Please design the piece that closes the top and back of a truck's underbody tool box, and the edge above its door. We need 12,000 a year.

X runs from the middle, Y back from the front face, Z up from the underside. The body is 610 x 305 x 356. Neighbours are 1.5 mm mild steel. The end walls' outer faces lie at X ±305; they reach up to Z 354.5 and back to Y 303.5. The floor's back edge turns up to Z 20, its outer face at Y 303.5.

The door opening ends at Z 331 and X ±268. The end walls carry a gutter 28 wide and 36 deep down its sides, and yours must feed it. A clip-on seal for 1 to 2 mm sheet needs an edge at Y 18.2, centred on Z 303.75. The latch pulls forward with 48 N on a face at Y 36, Z 303 to 318. Expect rain and road salt.

One sheet can give both walls and the gutter, so no seam lies over the door. I use 1.5 mm mild steel like the neighbours, laser cut, folded on a press brake, welded and then powder coated.

The sheet has five bends. The front runs through a 25 mm border, a jamb, a ledge and a forward lip. The ledge's back is the latch's face at Y 36, and the lip ends at Y 18.2 for the seal. The shortest flat is the lip's 14.8 mm, enough for the brake's die to hold.

The front is folded first, from the lip inward, and the top last. With only top and back in the sheet, its L shape stays open for the punch.

The back wall starts at Z 1.5 and laps outside the floor's upturned edge, so water running down it passes the joint. At the gutter's corners the bends stop short, and the weld fills the reliefs.

The part in CadQuery (millimetres):

```python
"""Wrapper. Back and top, with the rail over the door."""

import cadquery as cq

WIDTH, DEPTH, HEIGHT = 610, 305, 356
BORDER_X, BORDER_Z, BEND_R = 37, 25, 1.5
SHEET = 1.5  # 16 gauge
GUTTER_W, GUTTER_D = 28, 36  # rain gutter round the opening
OUTER_R = BEND_R + SHEET
OPEN_W = WIDTH - 2 * BORDER_X
CLEAR_W = OPEN_W - 2 * GUTTER_W
BULB_H = 14
BULB_BITE = 0.3
CLIP_BRIDGE = 3
BULB_Y = SHEET - BULB_BITE + BULB_H / 2
LIP_Y = BULB_Y + BULB_H / 2 + CLIP_BRIDGE

BEND_Z = HEIGHT - OUTER_R  # where the top's bends begin
JAMB_Z = HEIGHT - BORDER_Z  # underside of the jamb
LIP_Z = JAMB_Z - GUTTER_W  # underside of the lip

# The folded sheet in section, at full width
wrapper = (
    cq.Workplane("YZ")
    .moveTo(DEPTH, SHEET)
    .lineTo(DEPTH, BEND_Z)
    .tangentArcPoint((-OUTER_R, OUTER_R))
    .lineTo(OUTER_R, HEIGHT)
    .tangentArcPoint((-OUTER_R, -OUTER_R))
    .lineTo(0, JAMB_Z + OUTER_R)
    .tangentArcPoint((OUTER_R, -OUTER_R))
    .lineTo(GUTTER_D - OUTER_R, JAMB_Z)
    .tangentArcPoint((BEND_R, -BEND_R))
    .lineTo(GUTTER_D - SHEET, LIP_Z + OUTER_R)
    .tangentArcPoint((-BEND_R, -BEND_R))
    .lineTo(LIP_Y, LIP_Z + SHEET)
    .lineTo(LIP_Y, LIP_Z)
    .lineTo(GUTTER_D - OUTER_R, LIP_Z)
    .tangentArcPoint((OUTER_R, OUTER_R))
    .lineTo(GUTTER_D, JAMB_Z - BEND_R)
    .tangentArcPoint((-OUTER_R, OUTER_R))
    .lineTo(OUTER_R, JAMB_Z + SHEET)
    .tangentArcPoint((-BEND_R, BEND_R))
    .lineTo(SHEET, BEND_Z)
    .tangentArcPoint((BEND_R, BEND_R))
    .lineTo(DEPTH - OUTER_R, HEIGHT - SHEET)
    .tangentArcPoint((BEND_R, -BEND_R))
    .lineTo(DEPTH - SHEET, SHEET)
    .close()
    .extrude(WIDTH / 2, both=True)
)

# The rail's flanges are mitred and relieved at their ends
rail_end = (
    cq.Workplane("XZ")
    .polyline([
        (WIDTH, BEND_Z),
        (WIDTH / 2 - OUTER_R, BEND_Z),
        (OPEN_W / 2 + OUTER_R, JAMB_Z + OUTER_R),
        (OPEN_W / 2 + OUTER_R, JAMB_Z - BEND_R),
        (OPEN_W / 2 - BEND_R, JAMB_Z - BEND_R),
        (CLEAR_W / 2 + OUTER_R, LIP_Z + OUTER_R),
        (CLEAR_W / 2 + OUTER_R, 0),
        (WIDTH, 0),
    ])
    .close()
    .extrude(DEPTH / 2, both=True)
)

# The lip is a little narrower than its bend
lip_end = (
    cq.Workplane("XY", origin=(CLEAR_W / 2 + SHEET, 0, 0))
    .box(WIDTH / 2, GUTTER_D - OUTER_R, LIP_Z + OUTER_R, centered=False)
)

for end in (rail_end, lip_end):
    wrapper = wrapper.cut(end).cut(end.mirror("YZ"))

result = wrapper
```
